Signal lights glow at the corners of a warehouse robot. This lens closes the gap under the cover at one corner, from 70 to 86 mm above the floor, and carries the light's circuit board.

The corner has a radius of 100 mm in plan at the gap's foot, and the skin leans in by 1.5°. The gap starts 3 mm before the corner begins and ends at the front or rear panel, 64° round the corner's centre; from 52° on, the skin follows the robot's nose or tail, with a radius of 375 mm. The cover above is 3.5 mm thick. The board is a strip 1.6 mm thick and 15 mm wide, on an 87 mm radius about the corner's centre, with two 2.7 mm holes 38° apart. Its lamps and plug stand up to 5 mm above it. The lens gets knocked by trolleys; 800 a year.

Knocks and light together point to polycarbonate, injection-moulded in a green tint, with a 2.5 mm wall.

The outer face continues the robot's skin, and its 1.5° lean doubles as draft, so the mould opens straight up and down. At the top the wall turns inward into a lip, 20 mm deep, that spans the board. Two bosses, 6 mm long, hang from this lip and hold the board 6 mm below it, clear of its lamps and plug. Their holes suit 2.2 mm tapping screws, so the light is a finished unit before it goes into the cover.

Above the lip a thin lap, 9 mm high and 1.7 mm thick at its foot but 1.3 mm at its top, slides up behind the cover and is bonded to it. The joint is hidden. An inward knock pulls on this bond, and the lap's height spreads the pull. A gap of 0.3 mm under the cover's edge takes up its trimming tolerance.

Knocked polycarbonate cracks from sharp inside corners, and a sharp root would at least double the stress where an inward knock bends the lap. So the radii are 1 mm under the lip and behind the lap, and 0.5 mm at the bosses' roots and in front of the lap. There, at 0.3 of the lap's thickness, the stress rises by only about half. The cover's inner edge would sit on this front radius, so the cover's designer is asked for a 0.5 mm chamfer on it.

The model, in CadQuery:

```python
"""Right lens, as it stands at the robot's front right corner.

The origin is on the floor under the robot's middle; the nose points toward -y, the robot's left toward +x.
"""

import math
import cadquery as cq

HALF_WIDTH, BODY_R, CORNER_R = 270, 375, 100
COVER_Z = 70
TOP_Z = 229
GAP = 0.5
COVER_WALL = 3.5
COVER_DRAFT = 1.5
LIGHT_Y, LIGHT_TOP, LENS_WALL = 213, 86, 2.5
LENS_LIP = 20
LENS_LAP = 9
LIGHT_BOARD_R = 87
LIGHT_SCREWS = 38
LENS_BOSS = 6
LENS_BLEND, LENS_FINE_BLEND = 1, 0.5  # inside corners: knocked polycarbonate cracks from sharp ones
PANEL_X = 214.5
BOARD_T = 1.6
SIDES = (1, -1)


def tan(degrees):
    return math.tan(math.radians(degrees))


def polar(r, degrees):
    return r * math.cos(math.radians(degrees)), r * math.sin(math.radians(degrees))


def plan(inset):
    return (
        cq.Sketch()
        .circle(BODY_R - inset)
        .rect(2 * (HALF_WIDTH - inset), 3 * BODY_R, mode="i")
        .vertices()
        .fillet(CORNER_R - inset)
    )


def lean(z):
    return (z - COVER_Z) * tan(COVER_DRAFT)


def flank(inset, z0, z1):
    """The leaning wall of the covers as a solid."""
    return (
        cq.Workplane("XY", origin=(0, 0, z0))
        .placeSketch(plan(inset + lean(z0)))
        .extrude(z1 - z0, taper=COVER_DRAFT)
    )


CORNER_AT = (HALF_WIDTH - CORNER_R, -math.sqrt((BODY_R - CORNER_R) ** 2 - (HALF_WIDTH - CORNER_R) ** 2))
LIGHT_ANGLE = math.degrees(math.atan2(CORNER_AT[1], CORNER_AT[0])) / 2
LIGHT_HOLES = [polar(LIGHT_BOARD_R, LIGHT_ANGLE + s * LIGHT_SCREWS / 2) for s in SIDES]  # from CORNER_AT
LIP_TOP = LIGHT_TOP - 0.3
LIGHT_BOARD_Z = LIP_TOP - LENS_WALL - LENS_BOSS - BOARD_T


def make_left_lens():
    lens = flank(0, COVER_Z + GAP, LIP_TOP).cut(flank(LENS_WALL, COVER_Z, LIP_TOP - LENS_WALL))
    lens = (
        lens.edges()
        .filter(lambda e: abs(e.Center().z - LIP_TOP + LENS_WALL) < 0.01)
        .fillet(LENS_BLEND)  # under the lip
    )
    lens = lens.cut(flank(LENS_LIP, COVER_Z, LIGHT_TOP))

    # the lap that is bonded behind the cover
    lap_back = (
        cq.Workplane(cq.Plane(origin=(0, 0, LIP_TOP + LENS_LAP), xDir=(1, 0, 0), normal=(0, 0, -1)))
        .placeSketch(plan(COVER_WALL + 2))
        .extrude(LENS_LAP, taper=1)
    )
    lens = lens.union(flank(COVER_WALL + 0.02, LIP_TOP, LIP_TOP + LENS_LAP).cut(lap_back))

    for k, blend in ((1, LENS_BLEND), (2, LENS_FINE_BLEND)):  # behind the lap, and in front of it
        lens = (
            lens.faces()
            .filter(lambda f: abs(f.Center().z - LIP_TOP) < 0.01)
            .wires()  # of the lip's top: its inner edge, the lap's back and front, the skin
            .sort(lambda w: w.Length())[k]
            .edges()
            .fillet(blend)
        )

    x0, y1 = PANEL_X + 0.2, -LIGHT_Y - 0.2
    corner = (
        cq.Workplane("XY", origin=(0, 0, COVER_Z))
        .polyline([(x0, -BODY_R), (BODY_R, -BODY_R), (BODY_R, y1), (x0, y1)])
        .close()
        .extrude(TOP_Z - COVER_Z, taper=0.7)
    )
    lens = lens.intersect(corner)

    for x, y in LIGHT_HOLES:
        foot = cq.Vector(CORNER_AT[0] + x, CORNER_AT[1] + y, LIGHT_BOARD_Z + BOARD_T)
        lens = lens.union(cq.Workplane(obj=cq.Solid.makeCone(2.5, 2.6, LENS_BOSS, foot)))
        lens = lens.cut(cq.Workplane(obj=cq.Solid.makeCone(0.95, 0.85, LENS_BOSS + 0.5, foot)))

    return (
        lens.edges("%CIRCLE")
        .filter(lambda e: e.radius() < 3 and abs(e.Center().z - LIP_TOP + LENS_WALL) < 0.01)
        .fillet(LENS_FINE_BLEND)  # the bosses' roots
    )


result = make_left_lens().mirror("YZ")
```
